Under a bait boat's deck, a funnel passes down through an opening in the hull. Water splashes up through that opening, and the dry hull lies around it. The joint needs a seal.

Sizes are centred on the opening.

- Below: an upstanding rim round a hole of 112 x 254 mm, with a flat top 3 mm wide.
- Above: the funnel's flat seat, out to 119.6 x 261.6 mm.
- The funnel's lip, 110.8 x 252.8 mm outside, hangs down inside the rim.
- Hard stops hold the two faces 1.6 mm apart.
- Four screws at ±40 and ±136.5 mm, with flanges 8 mm across, stay outside the seal.

The seal must stay on the funnel while it is lowered. It is seldom opened. Make 2,000 a year.

The faces are flat and the gap is fixed by stops, so a flat ring will do. I cut it from closed-cell foam with a steel-rule die. Closed cells don't soak up water, and foam yields to moulded faces that aren't quite flat.

It is 2.5 mm thick. Closed to 1.6 mm, it is squeezed by 36 %.

The hole is 111 x 253 mm, just 0.1 mm a side over the funnel's lip, so the lip centres the ring while it is glued to the seat. The outside is 119.2 x 261.2 mm. That makes the band 4.1 mm wide and covers the whole 3 mm rim, with 0.5 mm or more over each edge. It also ends nearly 2 mm short of the screws' flanges, which must bear hard on the hull.

CAD program (FreeCAD, mm):

```python
"""Well gasket. It lies flat on z = 0; the opening's centre is at x = 0, y = WELL_Y."""

import math

import FreeCAD as App
import Part
from FreeCAD import Vector

WALL = 3
GASKET_T = 2.5
WELL_Y = 255
COAMING = (56, 127)
DRIP_GAP = 0.6


def rounded(corners):
    """A flat face through (x, y, radius) corners."""
    points = [Vector(x, y, 0) for x, y, _ in corners]
    arcs = []
    for i, (x, y, radius) in enumerate(corners):
        corner = points[i]
        back = (points[i - 1] - corner).normalize()
        ahead = (points[(i + 1) % len(points)] - corner).normalize()
        inward = (back + ahead).normalize()
        half = back.getAngle(ahead) / 2
        setback = radius / math.tan(half)
        start = corner + back * setback
        middle = corner + inward * (radius / math.sin(half) - radius)
        end = corner + ahead * setback
        arcs.append((start, middle, end))

    edges = []
    for i, (start, middle, end) in enumerate(arcs):
        edges.append(Part.Arc(start, middle, end).toShape())
        edges.append(Part.LineSegment(end, arcs[(i + 1) % len(arcs)][0]).toShape())
    return Part.Face(Part.Wire(edges))


def cut_ring(outer, inner, thickness):
    gasket = rounded(outer).extrude(Vector(0, 0, thickness))
    for hole in inner:
        gasket = gasket.cut(rounded(hole).extrude(Vector(0, 0, thickness)))
    return gasket


def well_gasket_outline():
    corners = lambda grow: [(s * (COAMING[0] + grow), WELL_Y + e * (COAMING[1] + grow), 3 + grow) for s, e in ((1, -1), (1, 1), (-1, 1), (-1, -1))]
    return corners(WALL + 0.6), corners(0.1 - DRIP_GAP)


outer, inner = well_gasket_outline()

result = cut_ring(outer, [inner], GASKET_T)
Part.show(result)
```
